The battery tray needs a contact at each end of its chain of three AA cells to bring the current down to the circuit board beneath. One design serves plus and minus; 10,000 a year.

Take the cell's axis as datum. The contact lies against the tray's end wall, held on the axis by a 2 mm tubular rivet. On the minus side the rivet also clamps a spring with a base 8.6 mm across. The tray's floor is 7.15 mm below the axis and 1.4 mm thick, with a slot 2.2 mm wide along the wall. Directly under it lies the board, 1.6 mm thick, with a plated hole of 1.6 mm, soldered from below. The current is 2.5 A at most, and cells may leak.

Soldering straight into the board saves a wire and a joint, so the contact is one flat piece with a tail. It is pierced and blanked from 0.3 mm brass, which solders well, and nickel plated against leaking cells.

The head is 9 mm wide, enough to back the spring's base, with a 2.1 mm rivet hole on the axis. Below the axis it narrows at 45 degrees to a tail 1.2 mm wide. The shoulder stops 0.5 mm above the floor, so the rivet sets the height and the contact never stands on the plastic.

The tail ends 10.85 mm below the axis: through the floor and the board, with 0.7 mm left for the solder. Across its corners it measures 1.24 mm, so it drops into the 1.6 mm hole even if rivet and board are slightly out of line. Its 0.36 mm² section is about 0.7 mΩ over 4.2 mm, some 5 mW at full current.

The part in CadQuery (millimetres):

```python
"""Terminal strip. Its tail runs through the tray's floor and is soldered in the board."""

import cadquery as cq

PCB_T = 1.6
CELL_D = 14.3
TRAY_FLOOR = 1.4
EYELET_HOLE = 2.1
STRIP_T = 0.3
STRIP_W = 9
STRIP_R = 4
TAIL_W = 1.2
TAIL_OUT = 0.7
CELL_Z = TRAY_FLOOR + CELL_D / 2


def both_sides(half):
    return half + [(-x, y) for x, y in reversed(half)]


r, tip, shoulder = STRIP_W / 2, -CELL_Z - PCB_T - TAIL_OUT, TRAY_FLOOR + 0.5 - CELL_Z

strip = (
    cq.Workplane("XY")
    .polyline(both_sides([(TAIL_W / 2, tip), (TAIL_W / 2, shoulder), (r, shoulder + r - TAIL_W / 2), (r, r)]))
    .close()
    .extrude(STRIP_T)
)
strip = strip.edges("|Z").filter(lambda e: e.Center().y < shoulder + 0.1).fillet(0.3)
strip = strip.edges("|Z and (<X or >X)").edges("<Y").fillet(1)
strip = strip.edges("|Z and >Y").fillet(STRIP_R)
strip = strip.faces(">Z").workplane(origin=(0, 0, 0)).hole(EYELET_HOLE)

result = strip
```
